- Needed: 200,000 a year, to close a small breather filter in a wafer box and guard its membrane from touch.
- It is welded for good into a polypropylene cup. Heights are from the cup's base: rim at 7 mm, 30 mm across; bore 25.4 mm.
- The membrane, a 25 x 0.2 mm disc, lies in the cup with its top at 4.2 mm. Its edge must be held down all round and at least 20 mm left open.
- Air leaves the cup through a bore that is 3.9 mm across at its narrowest; this part must not throttle it.
- Nothing may stand higher than 12 mm or reach beyond 36 mm across.
- It faces clean air, is washed in water at 60 °C, and must leave no gap where particles get past the membrane.

Only the same plastic welds soundly to the cup, so this is a PP injection moulding, joined ultrasonically.

A shear joint gives a closed ring of weld. The bead is 25.8 mm across and 1.2 deep, so it overlaps the 25.4 bore by 0.2 a side and melts into the wall as it goes down. Below it a 25.2 pilot centres the cap first. A 1.5 mm flange lands on the rim and ends the stroke.

At that point the pilot's end is at 4.1, which is 0.1 below the free membrane's top, and presses on a ring about 2 mm wide round a 21 mm opening. A pilot that ended at 4.2 would only touch the membrane: 0.05 short in a cup 0.05 too deep, it would leave a gap of 0.1 mm for particles. With the pilot's length of 2.9 and the depth of the cup's seat, 3 below the rim, each kept within ±0.03, the 0.2 disc is squeezed by 0.04 to 0.16. The cup's designer is asked to hold that depth. The hold must still be tested.

The grille is 2 mm thick with six 4 mm holes on a 13 mm circle. They give 75 mm² of passage, about six times the outlet's 12 mm².

The model, in CadQuery:

```python
"""Filter cap. A grille with a shear joint: its bead melts into the cup's wall until the flange stops on the rim and the pilot pinches the membrane."""

import cadquery as cq

DRAFT = 0.6
PLAY = 0.2
FILTER_D = 30
FILTER_H = 7
FILTER_CAP_T = 1.5
WELD_BEAD = (0.2, 1.2)
MEMBRANE_D, MEMBRANE_Z, MEMBRANE_OPEN = 25, (4, 4.2), 21
SQUEEZE = 0.1  # how far the pilot presses into the membrane's edge
VENTS, VENT_CIRCLE, VENT_D = 6, 13, 4


def peg(z, d):
    """A round boss or hole over a span of z."""
    plane = cq.Plane(origin=(0, 0, z[0]), xDir=(1, 0, 0), normal=(0, 0, z[1] - z[0]))
    return cq.Workplane(plane).circle(d / 2).extrude(abs(z[1] - z[0]), taper=DRAFT)


top, bore = FILTER_H + FILTER_CAP_T, MEMBRANE_D + 2 * PLAY
pilot_end = MEMBRANE_Z[1] - SQUEEZE
cap = (
    peg((top, FILTER_H), FILTER_D)
    .union(peg((FILTER_H, FILTER_H - WELD_BEAD[1]), bore + 2 * WELD_BEAD[0]))
    .union(peg((FILTER_H, pilot_end), bore - PLAY))
    .cut(peg((pilot_end, top - 2), MEMBRANE_OPEN))
)
vents = (
    cq.Workplane("XY")
    .polarArray(VENT_CIRCLE / 2, 0, 360, VENTS)
    .circle(VENT_D / 2)
    .extrude(top)
)

result = cap.cut(vents)
```
